A keyed spur gear has to be held against the collar of a vertical motor shaft that points down. The part wanted goes between the gear's end and the head of one M6 screw in the shaft's end.

- Gear: bore 22 mm, with a keyway that reaches 13.8 mm from the axis. Its tooth roots lie on a 39 mm circle, which must stay clear.
- The shaft ends 1 mm inside the gear.
- From the gear's end to the casting below is 13 mm, and the screw head takes 6 of that.
- Spur teeth give no thrust, so the part holds only the gear's weight and shocks; a clamp force of 3 kN is ample.
- It turns at up to 2,280 rpm in grease.
- 300 a year.

A plain disc does it. Its 30 mm diameter covers the keyway, by 0.9 mm at the corners, so the key can't work out, and stays inside the 39 mm root circle. The hole is 6.6 mm for the M6 screw.

The disc spans the 22 mm bore, so it bends. At 3 kN the moment across a diameter is about 3,000 / π × 8.8 = 8,400 N mm. With 4 mm of thickness that is 8,400 / (23.4 × 4² / 6) = 135 MPa, which S235 carries. Thickness and screw head take 10 of the 13 mm.

The limit is the screw: tightened fully, an M6 pulls some 9 kN and would bend the disc, so it needs a set torque of about 3.6 N m and threadlocker. I cut the disc from plate by laser, tumble off the burr and blacken it.

The model, in FreeCAD:

```python
"""End washer."""

import FreeCAD as App
import Part
from FreeCAD import Vector

CLEARANCE = {3: 3.4, 4: 4.5, 5: 5.5, 6: 6.6, 8: 9, 10: 11, 12: 13.5, 16: 17.5}
END_WASHER_D, END_WASHER = 30, 4

washer = Part.makeCylinder(END_WASHER_D / 2, END_WASHER)
bore = Part.makeCylinder(CLEARANCE[6] / 2, END_WASHER + 2, Vector(0, 0, -1))

result = washer.cut(bore)
Part.show(result)
```
